Four of these carry a glue tank above a sheet steel plinth, 1,600 a year in all. The tank's flat aluminium floor is at up to 200 °C and lies 52 mm above the sheet, which should stay near 60 °C because wiring runs beneath it. On each leg's axis the sheet has a 6.6 mm hole and the tank an M6 thread. Full, the tank weighs about 170 N, and the worst leg takes some 80 N. The tank's heaters give 1,000 W, and little of it should be lost this way.

Load hardly matters here; heat does. A piece of thick-walled 304 tube, 16 outside and 8 inside, has 151 mm² of metal. Over 52 mm and 140 °C it conducts 16 W/mK x 151e-6 x 140 / 0.052 = 6.5 W, so four lose 26 W, and the screws through them about 5 W more. In aluminium, at 200 W/mK, the same legs would lose about 325 W, a third of the heaters' power.

The 80 N gives only 0.5 MPa. A thinner wall would carry it too, but 4 mm gives a broad ring to stand on the thin sheet.

An M6 screw from below passes through the bore and clamps sheet, leg and tank together. The bore leaves 1 mm round the screw. The tube is sawn to 52 mm and tumbled to take off the burrs; nothing is turned.

The model, in build123d:

```python
"""Tank leg."""

import math
from build123d import *

PLINTH = (362, 310, 138)
TANK_Z = 190
LEG_D = 16
LEG_WALL = 4


def outline(corners, plane=Plane.XY, radius=0):
    """A sketch through corners (a, b) or (a, b, radius)."""
    with BuildSketch(plane) as sketch:
        Polygon(*[c[:2] for c in corners], align=None)
        radii = [c[2] if len(c) > 2 else radius for c in corners]
        for r in sorted(set(radii) - {0}):
            fillet([v for v in sketch.vertices() if any(own == r and math.dist(c[:2], (v.X, v.Y)) < 1e-4 for c, own in zip(corners, radii))], r)
    return sketch.sketch


def oblong(a, b):
    return [(a[0], b[0]), (a[1], b[0]), (a[1], b[1]), (a[0], b[1])]


def turned(profile, mode=Mode.ADD):
    """A profile of (radius, z) revolved about Z."""
    revolve(outline(profile, Plane.XZ), Axis.Z, mode=mode)


with BuildPart() as leg:
    turned(oblong((LEG_D / 2 - LEG_WALL, LEG_D / 2), (0, TANK_Z - PLINTH[2])))

result = leg.part
```
